Beside a soldering tip at up to 500 °C, a thin needle delivers the wire, and this part joins the needle's swivel to a fixed swivel above it. Measured from the tip's end, the fixed swivel is 27 mm in front of the iron's axis and 43 mm up; the needle reaches 34 mm beyond its own swivel, slopes 35° down toward the iron and should end about 5 mm in front of the axis and 4.5 mm up. Both swivels are 8 mm barrels with an M3 thread in the end, for screws that enter 3 mm; the operator sets the angles by hand, a jammed wire pushes with about 20 N, and 240 are needed a year.

Going back 34 mm along the needle puts its swivel 33 mm in front of the axis and 24 mm up. From the fixed swivel that is 6 mm forward and 19 mm down, so the link's holes are 20 mm apart.

It is a flat strip with round ends, 28 x 8 x 3 mm, laser-cut from stainless sheet, which stands the heat and the flux. The 8 mm width matches the barrels, so the link bears on their whole end faces and friction holds the angle once the screws are tight. The 3.2 mm holes let both swivels turn freely until then.

A jam at 20 N gives 20 N x 20 mm = 0.4 N m at the upper hole. With the hole taken out, the section modulus there is 30 mm³, so the stress is about 13 MPa. With 3 mm of link, an M3 x 6 screw enters the barrel by 3 mm.

The part in CadQuery (millimetres):

```python
"""Needle link."""

import cadquery as cq

KNUCKLE_D = 8
LINK_L = 20
LINK_T = 3

result = (
    cq.Workplane("XY")
    .slot2D(LINK_L + KNUCKLE_D, KNUCKLE_D)
    .extrude(LINK_T)
    .faces(">Z")
    .workplane(origin=(0, 0, LINK_T))
    .rarray(LINK_L, 1, 2, 1)
    .hole(3.2)
)
```
